Inside a boat's console, a shelf over the batteries carries pump, power units, two actuators and, on standoffs, the electronics case: about 14 kg, with 3 g slams.

x counts from the console's middle, y from the transom. The console's inside spans x = ±204, y = 1406 to 1794. On its starboard wall (+x) the screws of two hatches reach in to x = 193, and they pass the shelf's edge as the console is lowered. The rack below offers two lips, inner edges at x = ±144, with M5 nuts at x = ±163, y = 1455 and 1745.

M4 screws, entering from above:
- pump: x -135, y 1458, 1602
- converter: x -125, y 1623, 1757
- fuse block: x 135, y 1463, 1577
- battery switch: x 125, y 1658, 1742
- fuse holder: x 72, y 1485, 1535
- actuators: x ±10, ±60, y 1711
- cable anchor: x ±15, ±125, y 1432

M5 standoffs: x ±88, y 1565, 1755. Battery cables rise at (112, 1612) and (0, 1480) through bushes for 38 mm holes. The air is damp and salty.

Once the batteries are in, nobody can hold a nut under this shelf. Every unit therefore screws from above into clinch nuts: eighteen M4 in 5.4 mm holes and four M5 in 6.4 mm holes.

The sheet is 3 mm aluminium 5052-H32. At 3 g the 14 kg become about 410 N. Spread over the 288 mm between the lips, that gives 410 x 288 / 8 = 14.8 N m. At the section through the 38 mm cable hole, 334 mm of metal remains, and the stress is about 29.5 MPa.

The outline is 380 x 372 mm with 15 mm corner radii. It leaves 14 mm to the console's side walls and 8 mm fore and aft, but only 3 mm to the hatch screws on the starboard wall. The console can be lowered over the loaded shelf if it is guided straight down.

Four 5.5 mm holes take the screws into the rack. The part stays flat, so one laser program makes it. It is anodised against salt air, with the clinch holes masked, as the nuts need their true size.

The model, in build123d:

```python
"""Rack shelf."""

from build123d import *

SHEET = 3
CLINCH_HOLE = {4: 5.4, 5: 6.4}
SHELF, SHELF_SCREWS = (380, 372), [(x, y) for x in (-163, 163) for y in (1455, 1745)]
SHELF_CABLES = [(112, 1612), (0, 1480)]
SHELF_HOLE = 38
PUMP, CONVERTER, FUSES, RELAY = (-135, 1530, 130, 76, 40, 90), (-125, 1690, 120, 60, 40, 90), (135, 1520, 100, 70, 35, 90), (125, 1700, 70, 70, 45, 90)
FUSE_HOLDER = (72, 1510, 36, 44, 34, 90)
ACTUATOR_X = 35
ACTUATOR_Y = 1711
ACTUATOR = (36, 150, 62)
ANCHOR_Y = 1414
ANCHOR_SCREWS = (-125, -15, 15, 125)
CASE_Y = 1660
CASE_PILLARS = [(x, y) for x in (-88, 88) for y in (-95, 95)]


def outline(corners, grown=0):
    """A face through corners (u, v) or (u, v, radius)."""
    with BuildSketch(mode=Mode.PRIVATE) as face:
        Polygon(*[c[:2] for c in corners], align=None)
        for u, v, r in (c for c in corners if len(c) > 2 and c[2]):
            fillet(face.vertices().sort_by_distance((u, v, 0))[0], r)
        if grown:
            offset(amount=grown, kind=Kind.INTERSECTION)
    return face.sketch


def both_sides(corners):
    """The starboard corners of an outline, followed by the port ones."""
    return [*corners, *((-c[0], *c[1:]) for c in reversed(corners) if c[0])]


def plate(face, t, holes):
    """A flat piece with holes (x, y, diameter)."""
    with BuildPart(mode=Mode.PRIVATE) as flat:
        with BuildSketch():
            add(face)
            for x, y, d in holes:
                with Locations((x, y)):
                    Circle(d / 2, mode=Mode.SUBTRACT)
        extrude(amount=t)
    return flat.part


def rectangle(w, h, r=0, grown=0):
    return outline(both_sides([(w / 2, -h / 2, r), (w / 2, h / 2, r)]), grown)


SHELF_MODULES = [PUMP, CONVERTER, FUSES, RELAY, FUSE_HOLDER, *[(s * ACTUATOR_X, ACTUATOR_Y, *ACTUATOR, 0) for s in (-1, 1)]]


def spot(unit, z):
    return Pos(*unit[:2], z) * Rot(0, 0, unit[5])


def lug_screws(units):
    return [tuple((spot(unit, 0) * Pos(s * (unit[2] / 2 + 7))).position)[:2] for unit in units for s in (-1, 1)]


def anchor_screws():
    return [(x, ANCHOR_Y + 18) for x in ANCHOR_SCREWS]


def shelf_clinches():
    return {4: lug_screws(SHELF_MODULES) + anchor_screws(), 5: [(x, CASE_Y + y) for x, y in CASE_PILLARS]}


holes = [*[(x, y, 5.5) for x, y in SHELF_SCREWS], *[(x, y, SHELF_HOLE) for x, y in SHELF_CABLES], *[(x, y, CLINCH_HOLE[d]) for d, places in shelf_clinches().items() for x, y in places]]

result = plate(Pos(0, ANCHOR_Y + SHELF[1] / 2) * rectangle(*SHELF, 15), SHEET, holes)
```
